One side of a welded breaker box. Datum: tool axis and underside of the foot; x forward, y outward, z up.
- Inside hangs a unit reaching y 175 up to z 1020, 185 up to z 1720 and 235 above. Up to z 700 a plastic liner needs 15 to 17 mm beside it.
- The body must stay within y 250 for the lowest metre, with 32 mm wear bars outside it.
- Front and back walls, 25.4 mm thick with inner faces at x ±216.6, lap over its edges up to z 1270 in front and z 1390 behind. Above that they fit between the sides. So does a 12.7 mm head plate, which leans out from the front wall at z 1650 to x 420 and runs on up to the flange.
- Flange underside: z 2353, x -330 to 520.
- Cross pins are reached at (x, z) -160, 489; 160, 489; 115, 269 and 115, 732, through holes for 60 mm rubber plugs. Two 28.6 mm pins for the dust rings pass at x ±172, z 52, through 36 mm holes; their rubber bushes sit outside, in the wear bar.
- A 232 mm square pad, corner radius 40, is welded in at x 127, z 2162.
- 40 kN sideways at the tool's point. 150 a year.

The unit grows wider towards the top while the foot must stay narrow, so one flat plate won't do. I crank a single 19.05 mm S355 plate outwards by 76 mm between z 1460 and 1869. Its inner face goes from y 191 to y 267. Where the 470 mm block begins, at z 1720, about 4 mm is left beside it. Two plates with a welded joint would put a seam across the load path, right at the kink.

The blank is laser cut flat, with all its holes, and then bent on the press brake. The bends are only about 10 degrees, at a radius of 170 mm, so the plate isn't strained much. The plug and pin holes lie below the bends and keep their shape.

The edges step out at the walls' shoulders and flare to the flange's full length, so the flange is welded along 850 mm. The pad's window is 235 mm, 3 mm over the pad, so that it drops in and can be welded round.

The model, in FreeCAD:

```python
"""Far side plate."""

import math

import FreeCAD as App
import Part
from FreeCAD import Vector

BOX_H = 2404
TOOL_OUT = 705
FLANGE_T = 50.8
FLANGE_BACK = -330
FLANGE_FRONT = 520
NECK_H = BOX_H - FLANGE_T
WALL_T = 25.4
WALL_X = 242
BACK_SHOULDER = 1390
FRONT_SHOULDER = 1270
SIDE_T, SIDE_Y, CRANK, CRANK_FROM, CRANK_TO, CRANK_R = 19.05, 210, 76, 1460, 1869, 170
INNER_X = WALL_X - WALL_T
CHEEK = [(323, 1579), (449, 1754)]
BROW_H = 2299
PLUG_HOLE = 60
SWIVEL_X, SUPPLY_Z = 127, 2162
PAD_W = 232
PAD_R = 40
PAD_PLAY = 3
DUST_PIN_X = 172
DUST_PIN_Z = 52
LOCK_D = 36
UNIT_Z = 150
END_PLAY = 0.3
TOOL_L = 1530
TOOL_CHAMFER = 12
BUSH_L = 200
BUSH_PIN_X = 115
BUSH_PIN_Z = 119
BAR_Z = 339
BAR_PIN_X = 160
STRIKE_Z = TOOL_L - TOOL_OUT
IMPACT_Z = STRIKE_Z - TOOL_CHAMFER - UNIT_Z
UPPER_BUSH_Z = IMPACT_Z - END_PLAY - BUSH_L


def side_spine():
    """The plate's middle line, edge by edge from the bottom up."""
    y = SIDE_Y - SIDE_T / 2
    lean = math.atan2(CRANK, CRANK_TO - CRANK_FROM)
    setback = CRANK_R * math.tan(lean / 2)
    dy, dz = setback * math.sin(lean), setback * math.cos(lean)
    # halfway round each bend
    my, mz = CRANK_R * (1 - math.cos(lean / 2)), CRANK_R * math.sin(lean / 2)
    bend_1 = [
        Vector(0, y, CRANK_FROM - setback),
        Vector(0, y + my, CRANK_FROM - setback + mz),
        Vector(0, y + dy, CRANK_FROM + dz),
    ]
    bend_2 = [
        Vector(0, y + CRANK - dy, CRANK_TO - dz),
        Vector(0, y + CRANK - my, CRANK_TO + setback - mz),
        Vector(0, y + CRANK, CRANK_TO + setback),
    ]
    return [
        Part.LineSegment(Vector(0, y, 0), bend_1[0]).toShape(),
        Part.Arc(*bend_1).toShape(),
        Part.LineSegment(bend_1[2], bend_2[0]).toShape(),
        Part.Arc(*bend_2).toShape(),
        Part.LineSegment(bend_2[2], Vector(0, y + CRANK, NECK_H)).toShape(),
    ]


def unrolled(spine, height):
    """How far along a bent plate's middle line the given height lies."""
    length = 0
    for edge in spine:
        low, high = edge.valueAt(edge.FirstParameter).z, edge.valueAt(edge.LastParameter).z
        length += edge.Length * min(max((height - low) / (high - low), 0), 1)
    return length


def pin_plugs():
    """Where the unit's cross pins are reached through a side plate."""
    places = [(-BAR_PIN_X, BAR_Z), (BAR_PIN_X, BAR_Z), (BUSH_PIN_X, BUSH_PIN_Z), (BUSH_PIN_X, UPPER_BUSH_Z + BUSH_PIN_Z)]
    return [(x, UNIT_Z + z) for x, z in places]


def drills(places, diameter):
    """Round cutters, running both ways from the middle of the flat plate."""
    return [
        Part.makeCylinder(diameter / 2, SIDE_T, Vector(x, y, 0), Vector(0, 0, way))
        for x, y in places
        for way in (1, -1)
    ]


def side_blank(spine):
    """The flat plate before bending, with its holes."""
    outline = [(-INNER_X, 0), (INNER_X, 0), (INNER_X, FRONT_SHOULDER), (WALL_X, FRONT_SHOULDER), *CHEEK, (FLANGE_FRONT, BROW_H), (FLANGE_FRONT, NECK_H),
               (FLANGE_BACK, NECK_H), (FLANGE_BACK, BROW_H), (-WALL_X, BACK_SHOULDER), (-INNER_X, BACK_SHOULDER)]
    points = [Vector(x, unrolled(spine, h), -SIDE_T / 2) for x, h in outline]
    plate = Part.Face(Part.makePolygon(points + points[:1])).extrude(Vector(0, 0, SIDE_T))
    plugs = drills(pin_plugs(), PLUG_HOLE)
    locks = drills([(-DUST_PIN_X, DUST_PIN_Z), (DUST_PIN_X, DUST_PIN_Z)], LOCK_D)
    # the pad is stood on the sill, and welded
    pad_w = PAD_W + PAD_PLAY
    pad_y = unrolled(spine, SUPPLY_Z) + PAD_PLAY / 2
    pad = Part.makeBox(pad_w, pad_w, 2 * SIDE_T, Vector(SWIVEL_X - pad_w / 2, pad_y - pad_w / 2, -SIDE_T))
    corners = [e for e in pad.Edges if abs(e.tangentAt(e.FirstParameter).z) > 0.9]
    pad = pad.makeFillet(PAD_R, corners)
    return plate.cut(plugs + locks + [pad])


spine = side_spine()
blank = side_blank(spine)
across = Vector(1, 0, 0)


def section(edge, u, s):
    """The bent plate's cross-section at u along an edge, s along the blank."""
    line = Part.makeLine(Vector(-1000, s, 0), Vector(1000, s, 0))
    ends = [v.X for v in line.common(blank).Vertexes]
    left, right = across * min(ends), across * max(ends)
    t = edge.FirstParameter + u * (edge.LastParameter - edge.FirstParameter)
    middle = edge.valueAt(t)
    half = edge.tangentAt(t).cross(across) * (SIDE_T / 2)
    corners = [middle + left - half, middle + right - half, middle + right + half, middle + left + half]
    return Part.makePolygon(corners + corners[:1])


zones, start = [], 0
for edge in spine:
    length = edge.Length
    if isinstance(edge.Curve, Part.Line):
        strip = blank.common(Part.makeBox(2000, length, 2 * SIDE_T, Vector(-1000, start, -SIDE_T)))
        along = edge.tangentAt(edge.FirstParameter)
        foot = Vector(0, start, 0)
        turn = App.Rotation(across, along, across.cross(along), "XYZ")
        strip.Placement = App.Placement(edge.valueAt(edge.FirstParameter) - foot, turn, foot)
        zones.append(strip)
    else:
        zones.append(Part.makeLoft([section(edge, k / 6, start + length * k / 6) for k in range(7)], True, False))
    start += length

result = zones[0].multiFuse(zones[1:])
Part.show(result)
```
